- A stainless band closes the side slot of a linear stage, held by magnets. This guide travels with the carriage and lifts the band round the carriage's wing.
- Sizes are in mm from the carriage's middle along, the stage's centreline across, and the base's underside up.
- Band: 0.1 thick, E = 190 GPa, 25 to 53 up. Its inner face lies 62.5 across at 98 along, and must be 72 across at 58 along.
- Wing: ends 56 along. The stage's fixed side passes at 62.5 across.
- Saddle: a seat 55 up, with an M3 thread pointing down at 63 along, 67.5 across; its skirt's inner face is 77 across.
- A second guide, outside the band, begins 83 along.
- Motion: up to 1 m/s, 400 mm out and back every 15 s, all day, without lubricant.
- One stands at each of the saddle's four corners, in mirrored positions. 480 a year.

The band slides over this part all day, so it is acetal, which runs dry on steel and does not scratch it. At 480 a year it is milled.

The band must rise 9.5 mm within 40 mm. Two equal arcs that meet halfway give the largest radius: (40² + 9.5²) / (4 × 9.5) = 44.5 mm. Bending then stresses the band by 190,000 × 0.05 / 44.5 = 213 MPa, which spring-hard stainless stands. The ramp's face follows the upper arc, 0.1 mm inside the band. It ends 77 mm from the middle, just before the curve turns the other way.

The ramp is 20 mm long and keeps 1 mm from both the wing and the stage's side. It is 34 mm high, from 21 to 55 mm, and so supports the band's full width.

The section is the same over the whole height, with one 3.4 mm hole straight through. Turned over, the same piece fits the mirrored corners.

The model, in CadQuery:

```python
"""Strip ramp. Lifts the side strip off its magnets; the origin is on its screw"""

import math
import cadquery as cq

BASE_W = 125
SIDE = BASE_W / 2
RISER_Y = 67.5
RISER_L = 112
RISER_T = 8
RISER_TOP = 55
STRIP_LIFT, RAMP_X = 9.5, (58, 98)  # the strip's bow inside the saddle
GUIDE_Z, RAMP_PLAY = 21, 0.1
RAMP_SCREW = (63, 67.5)
CLEAR = {2.5: 2.7, 3: 3.4, 4: 4.5, 5: 5.5, 6: 6.6}

GUIDE_H = RISER_TOP - GUIDE_Z

x, y = RAMP_SCREW
crest, foot = RAMP_X
bend = ((foot - crest) ** 2 + STRIP_LIFT ** 2) / (4 * STRIP_LIFT)

left, right = RISER_L / 2 + 1 - x, sum(RAMP_X) / 2 - 1 - x
bottom = RISER_Y - RISER_T / 2 - y
top = SIDE + STRIP_LIFT - RAMP_PLAY - y
radius = bend - RAMP_PLAY
drop = radius - math.sqrt(radius ** 2 - (right + x - crest) ** 2)

result = (
    cq.Workplane("XY")
    .moveTo(left, bottom)
    .lineTo(left, top)
    .lineTo(crest - x, top)
    .tangentArcPoint((right, top - drop), relative=False)
    .lineTo(right, bottom)
    .close()
    .extrude(GUIDE_H / 2, both=True)
    .faces(">Z")
    .workplane(origin=(0, 0, 0))
    .hole(CLEAR[3])
)
```
